A small lever clamps the piston in a hand-held pipette. This spring must snap it shut, hold it there, and keep it open when opened. Sizes are from the lever's pivot; the lever's handle is in front.

- Lever: it carries a 2.5 mm cross pin, 11.5 mm from the pivot, which stands 21° below level when shut and 21° above when open. Its cheeks are 11.5 mm apart. Between them a pad 4.9 mm wide swings up behind the pin.
- Seat: flat, 11.4 mm wide, 7.5 mm in front of the pivot and 18.5 to 26 mm above it. A 2.6 mm screw hole is 22.9 mm up, and a 5.4 mm foot clamps from the front. Below the seat there is 1 mm more depth.
- The piston's stem ends 5 mm below the pivot.
- Opening torque: 200 to 400 N mm.
- 15 to 40 °C; the handle is wiped with water or isopropanol.
- Needed: 20,000 a year.

One strip can do both jobs if the pin has to cross a hump. The leaf hangs from its seat, leans forward in a 30° ramp, turns over a hump and runs back in a 53° flank. With the lever shut, the flank would overlap the pin by 0.55 mm, so it keeps pushing the lever closed. With the lever open, the pin lies on the ramp, which lifts it.

Crossing the hump bends the leaf back by 1.6 mm at 19.3 mm below the seat's edge. At its root that gives 3 x 185,000 x 0.76 x 1.6 / (2 x 19.3²) = 900 MPa. Plastic would creep under the lasting load; hard-rolled 301 strip springs back from this stress and resists cleaning moisture. I estimate about 300 N mm to open, to be tested.

The leaf is 0.76 mm thick and 11 mm wide, cut from strip of that width. Its bends then cross the grain, with inside radii of four thicknesses against cracking. A slot 5.8 mm wide splits the lower end to let the lever's pad through.

The model, in OpenSCAD:

```openscad
// Clamp leaf, from the middle of the piston stem's end: x runs to the front, z up.
// The lever's pivot is at x = PIVOT_X, z = PIVOT_Z.

$fn = 96;

SEAT_X = 4.5;
RACK_SCREW_Z = 27.9;
PIVOT_X = -3;
PIVOT_Z = 5;
CROSS_ARM = 11.5;
OPEN = 42;
LEAF_T = 0.76;
LEAF_W = 11;
LEAF_TOP = 30.8;
LEAF_RAMP = 30;
LEAF_FLANK = 53;
LEAF_PRESS = 0.55;
CLEAR_D = 2.6;
PIN_D = 2.5;

function polar(length, angle) = length * [cos(angle), sin(angle)];

CROSS = polar(CROSS_ARM, -OPEN / 2);
LEAF_R = 4.5 * LEAF_T;
HUMP = [PIVOT_X, PIVOT_Z] + CROSS - polar((PIN_D + LEAF_T) / 2 + LEAF_R - LEAF_PRESS, -LEAF_FLANK);
KNEE = HUMP + polar(LEAF_R / cos((LEAF_RAMP + LEAF_FLANK) / 2), (LEAF_RAMP - LEAF_FLANK) / 2);
LEAF_X = SEAT_X + LEAF_T / 2;
LEAF_PATH = [
    [LEAF_X, LEAF_TOP],
    [LEAF_X, KNEE[1] + (KNEE[0] - LEAF_X) / tan(LEAF_RAMP)],
    KNEE,
    KNEE + polar(4.4, -90 - LEAF_FLANK)
];
LEAF_FORK_W = 5.8;
LEAF_FORK_Z = 8;

function heading(a, b) = atan2(b[1] - a[1], b[0] - a[0]);

// Signed turn between two headings, from -180 to 180.
function turn(a, b) = atan2(sin(b - a), cos(b - a));

// Arc round corner p, at distance side to the left of the centre line.
function bend(p, start, sweep, radius, side) =
    let (
        s = sign(sweep),
        centre = p + polar(radius / cos(sweep / 2), start + sweep / 2 + 90 * s),
        steps = ceil($fn / 3)
    )
    [for (i = [0 : steps]) centre + polar(side - s * radius, start + sweep * i / steps + 90)];

// One edge of the sheet, at distance side to the left of the centre line.
function edge(path, radius, side) =
    let (n = len(path) - 1)
    concat(
        [path[0] + polar(side, heading(path[0], path[1]) + 90)],
        [for (i = [1 : n - 1])
            let (
                a = heading(path[i - 1], path[i]),
                b = heading(path[i], path[i + 1])
            )
            each bend(path[i], a, turn(a, b), radius, side)],
        [path[n] + polar(side, heading(path[n - 1], path[n]) + 90)]
    );

function reversed(points) = [for (i = [len(points) - 1 : -1 : 0]) points[i]];

// Sheet bent along a centre line in x and z.
module strip(path, thickness, radius, width) {
    rotate([90, 0, 0])
        linear_extrude(height = width, center = true)
            polygon(concat(
                edge(path, radius, thickness / 2),
                reversed(edge(path, radius, -thickness / 2))
            ));
}

module leaf() {
    difference() {
        strip(LEAF_PATH, LEAF_T, LEAF_R, LEAF_W);
        translate([SEAT_X - 6, -LEAF_FORK_W / 2, LEAF_FORK_Z - 10])
            cube([12, LEAF_FORK_W, 10]);
        translate([SEAT_X, 0, RACK_SCREW_Z])
            rotate([0, 90, 0])
                cylinder(d = CLEAR_D, h = 2, center = true);
    }
}

leaf();
```
